The width of a ball launcher's side-to-side sweep depends on where one steel pin stands. Your part carries that pin and is moved fore and aft by a hand screw. Datum: the first guide rod's centre, x across, z up; everything slides along y.

- Guide rods, 5 mm: (0, 0) and (24, −20.5).
- Screw, M6 x 1: (24, −11). Round it a coil spring, 8.4 mm outside, presses on the front face with up to 12 N.
- Pin: a hardened 4 x 14 dowel, upright at x = 0. It needs 5 mm in a lever's groove that is open from z = 16.5 to 22.4 and narrows upward by 1.2° a side.
- Box: open on top, floor at z = −25.5, inside there from x = −5.4 to 29.9 and 25.5 mm long. Its end walls are the stops, and the travel is 16 mm.

The lever pushes the pin sideways with 8 N in play, and with about 190 N if someone holds the launcher in mid-swing at full width. Dry halls; 2,000 a year.

All the holes but the pin's run along the slide, so the part can be a flat profile: laser-cut from S235 plate, then tapped and reamed in a jig.

The box fixes the thickness. 25.5 mm less 16 mm of travel leaves 9.5 mm, which also gives the M6 thread over nine turns.

The outline joins the four places by the shortest way. An upright 9.4 mm wide rises from the first rod to z = 15, and the dowel is pressed 7.5 mm into its top. That leaves 6.5 mm standing, 5 mm of it in the groove. The groove narrows upward, so the lever bears near the dowel's tip. At 190 N, 6 mm above the seat, the dowel bends with 190 × 6 / 6.3 = 180 MPa, little for hardened steel.

The first rod's hole is reamed with 0.07 mm of play and the second with 0.10, so that small errors in the rods' spacing do not bind. Round the screw the plate reaches at least 5.3 mm from the axis, a full seat for the spring.

The part in build123d (millimetres):

```python
"""Sweep slider, drawn lying on its rear face: x across, y up, z forward along the slide.

The first guide rod's centre is at x = 0, y = -34. DOWN thus drills along the slide, and AHEAD drills down into the upright.
"""

from collections import namedtuple
from build123d import *

SWEEP_PIN_D = 4
WIDTH_X = 24
WIDTH_Z = -45
RODS = [(0, -34), (WIDTH_X, -54.5)]
ROD_D = 5
SLIDER_T, SLIDER_LOW, SLIDER_TOP, SLIDER_LAND, SLIDER_PIN_SEAT = 9.53, -59, -19, 4.7, 7.5
CUT = Mode.SUBTRACT
COARSE = {2.5: 0.45, 3: 0.5, 4: 0.7, 5: 0.8, 6: 1, 8: 1.25}


def turned(profile, at=(0, 0), rounds=()):
    """A half section of (radius, z) points revolved about z; rounds: (point's number, radius)."""
    with BuildSketch() as half:
        Polygon(*profile, align=None)
        for k, r in rounds:
            fillet(half.vertices().sort_by_distance((*profile[k], 0))[0], r)
    return Solid.revolve(Plane.XZ * half.sketch.faces()[0], 360, Axis.Z).translate((*at, 0))


Hole = namedtuple("Hole", "at along d depth kind lead", defaults=("drill", 0))  # kind: drill, ream, tap, blind (tapped) or seat (reamed blind)


def ledge(seat):
    """How deep a seat is reamed, so that its pin's chamfer stops on what the reamer leaves."""
    return seat.depth - seat.d / 10 + 0.1


def drill(holes):
    """Cuts machined holes from the piece being built; lead is the chamfer at the mouth."""
    tools = []
    for h in holes:
        r = h.d / 2
        mouth = [(0, -0.4), (r + h.lead, -0.4), (r + h.lead, 0), (r, h.lead)] if h.lead else [(0, -0.4), (r, -0.4)]
        end = [(r, h.depth), (0, h.depth)]
        if h.kind == "blind":
            core, deep = (h.d - COARSE[h.d]) / 2, h.depth + 3 * COARSE[h.d]
            end = [(r, h.depth), (core, h.depth), (core, deep), (0, deep + 0.6 * core)]
        if h.kind == "seat":
            core, deep = r - 0.1, ledge(h) + 0.5
            end = [(r, ledge(h)), (core, ledge(h)), (core, deep), (0, deep + 0.6 * core)]
        tools.append(Plane(h.at, z_dir=h.along).location * turned(mouth + end))
    add(tools, mode=CUT)


DOWN = (0, 0, -1)
AHEAD = (0, -1, 0)
SLIDER_HOLES = [
    Hole((WIDTH_X, WIDTH_Z, SLIDER_T), DOWN, 6, SLIDER_T, "tap", 0.3),
    *[Hole((*at, SLIDER_T), DOWN, ROD_D + play, SLIDER_T, "ream", 0.3) for at, play in zip(RODS, (0.07, 0.1))],
    Hole((0, SLIDER_TOP, SLIDER_T / 2), AHEAD, SWEEP_PIN_D - 0.03, SLIDER_PIN_SEAT, "seat", 0.3),
]


def slider_outline():
    x, z, half = SLIDER_LAND, RODS[0][1], 5.3
    with BuildSketch() as plan:
        Polygon((-x, z - x), (WIDTH_X - half, SLIDER_LOW), (WIDTH_X + half, SLIDER_LOW), (WIDTH_X + half, WIDTH_Z + half), (x, z + x), (x, SLIDER_TOP), (-x, SLIDER_TOP), align=None)
        fillet(plan.vertices(), 1.5)
    return plan.sketch


with BuildPart() as slider:
    extrude(slider_outline(), SLIDER_T)
    drill(SLIDER_HOLES)

result = slider.part
```
